- Closes the lower end of a corner post in a packaging cell and passes its load to a levelling foot.
- Datum: the foot's axis. The foot has an M24 spindle.
- Post: hollow section 120 × 220 mm, 8 mm wall. Its centre lies 28 mm behind the axis and 10 mm to the left or right, depending on the corner.
- A floor rail runs along the post's inner side, 70 mm from the axis; nothing may pass that plane.
- A coupling bar to the next module meets the front, 105 mm before the axis. Its two round-ended keys, 30 × 12 mm and 3 mm deep, lie 40 mm either side of the axis, each with an M10 screw that reaches 15 mm in.
- Load: 12.3 kN upward, when the cell rocks on two feet.
- Dry hall; 400 a year.

The foot pushes up inside the post's hollow, so the plate has to bridge 104 mm between the walls. I choose 25 mm of S235. With the load 62 and 42 mm from the walls, the moment is 308 N m. On a 100 mm strip less the 24 mm hole, that gives 39 N/mm².

The same thickness takes the M24 thread directly and leaves 6.5 mm above and below the 12 mm key pockets.

The outline is 140 × 250 mm. It ends flush with the rail's plane and is symmetrical from left to right, so one plate serves left and right corners. Round the other three sides it leaves a ledge for the post's weld.

The outline is laser-cut. The pockets are milled into the front edge, and the threads are cut in a jig. It is coated after welding, with the threads and the key pockets masked: the pockets have the keys' own size, and a coat of 0.06 mm on each flank would narrow them by 0.12 mm.

The part in CadQuery (millimetres):

```python
"""Foot plate."""

import cadquery as cq

FOOT_Y = 1380
FOOT_PLATE_W, FOOT_PLATE_D, FOOT_PLATE_T = 140, 250, 25
COUPLING_X, COUPLING_POCKET = (-40, 40), (30, 12, 3)
CLAD_Y = 1490
PITCH = {3: 0.5, 4: 0.7, 5: 0.8, 6: 1, 8: 1.25, 10: 1.5, 12: 1.75, 16: 2, 24: 3}


def tapped(places, d, screw_in):
    """A blind thread, two pitches deeper than the screw goes, drilled three more."""
    thread = places.circle(d / 2).extrude(-(screw_in + 2 * PITCH[d]), combine=False)
    drill = round(d - PITCH[d] + 0.01, 1)
    return thread.union(places.circle(drill / 2).extrude(-(screw_in + 5 * PITCH[d]), combine=False))


front, (length, width, depth) = FOOT_Y - CLAD_Y + 5, COUPLING_POCKET
coupling = [(x, 0) for x in COUPLING_X]

plate = (
    cq.Workplane("XY")
    .center(0, front + FOOT_PLATE_D / 2)
    .rect(FOOT_PLATE_W, FOOT_PLATE_D)
    .extrude(FOOT_PLATE_T)
    .edges("|Z")
    .fillet(4)
    .faces(">Z")
    .workplane(origin=(0, 0, 0))
    .hole(24)  # M24 for the foot
)

# for the keys of the coupling bar to the next module
pockets = (
    cq.Workplane("XZ", origin=(0, front, FOOT_PLATE_T / 2))
    .pushPoints(coupling)
    .slot2D(length, width)
    .extrude(-depth)
)
pocket_floor = cq.Workplane("XZ", origin=(0, front + depth, FOOT_PLATE_T / 2))
plate = plate.cut(pockets).cut(tapped(pocket_floor.pushPoints(coupling), 10, 15))

result = plate
```
